Rail under a sliding take-up bearing at a conveyor's tail pulley. Datum: the pulley's axis in its running position; plus is toward the bed.

- The bearing housing has a groove 12 mm wide, with its root 44.5 mm below the axis. It slides on this part with about 0.1 mm of play in height.
- Travel is 40 mm outward and 55 mm inward. The part must stop the housing's 57 mm long shoe at both ends.
- Two M10 bolts from the frame plate pass through it, at −123 and +142 mm, 72.15 mm below the axis.
- Clear length between the frame's flanges: −146 to +157 mm.
- Downward load: up to 300 N, from pulley, bearing and a carton's edge. Screws elsewhere take the belt's tension.
- Dry and dusty; 600 a year.

A straight edge that fits a groove is what flat bar already offers, so this is S235 bar, 9.53 × 44.45 mm, sawn to 296 mm and drilled in a jig. In the 12 mm groove it leaves about 2.5 mm sideways, so dust and coating don't jam the bearing.

The sliding edge lies 44.6 mm below the axis. From there the bar reaches down past the bolts, with 11 mm of steel left under their 11 mm holes. Bending is small: 300 N midway between bolts 265 mm apart gives 300 × 265 / 4 / 3138 = 6 MPa in the full section.

The stops are two spring pins pressed into the edge. Their 5 mm holes stand at −71 and +86 mm, which is half the shoe plus half a pin beyond each end of travel. They are blind and 20 mm deep, so a 24 mm pin can go in 16 mm and stand 8 mm proud. Each hole keeps 2.3 mm of wall on both sides.

The model, in CadQuery:

```python
"""Lower guide. The origin lies on the edge that the bearing slides on."""

import cadquery as cq

PLATE_THICK = 9.53
BOLT_HOLE = 11
TOP = 798
ROLLER_D = 48.3
ROLLER_Z = TOP - 18
BELT_Z = ROLLER_Z + ROLLER_D / 2  # underside of the top run
TAIL_D = 126
TAIL_X, TAIL_Z = -1685, BELT_Z - TAIL_D / 2
TAKE_OUT, TAKE_IN = 40, 55  # outward it takes up 1.1% of stretch; inward it gives slack to lace the belt
UCT_WAYS = 89
UCT_SHOE = 57
UCT_PLAY = 0.1  # over the lower guide
GUIDE_FROM, GUIDE_TO, GUIDE_HEIGHT, GUIDE_BOLT_XS, GUIDE_BOLT_Z = -1826, -1530, 44.45, (-1808, -1543), 669
GUIDE_TOP = TAIL_Z - UCT_WAYS / 2 - UCT_PLAY
STOP_PIN = 5
STOP_HOLE_DEPTH = 20
STOP_HOLE_POINT = 1.5
STOP_XS = (TAIL_X - TAKE_OUT - (UCT_SHOE + STOP_PIN) / 2, TAIL_X + TAKE_IN + (UCT_SHOE + STOP_PIN) / 2)

guide = (
    cq.Workplane("XY")
    .moveTo((GUIDE_TO - GUIDE_FROM) / 2, -GUIDE_HEIGHT / 2)
    .rect(GUIDE_TO - GUIDE_FROM, GUIDE_HEIGHT)
    .pushPoints([(x - GUIDE_FROM, GUIDE_BOLT_Z - GUIDE_TOP) for x in GUIDE_BOLT_XS])
    .circle(BOLT_HOLE / 2)
    .extrude(PLATE_THICK / 2, both=True)
)

# for the pins that stop the bearing's shoe
stop_hole = (
    cq.Workplane("XY")
    .polyline([
        (0, 0),
        (STOP_PIN / 2, 0),
        (STOP_PIN / 2, STOP_HOLE_POINT - STOP_HOLE_DEPTH),
        (0, -STOP_HOLE_DEPTH),
    ])
    .close()
    .revolve(360, (0, 0, 0), (0, 1, 0))
)
for x in STOP_XS:
    guide = guide.cut(stop_hole.translate((x - GUIDE_FROM, 0, 0)))

result = guide
```
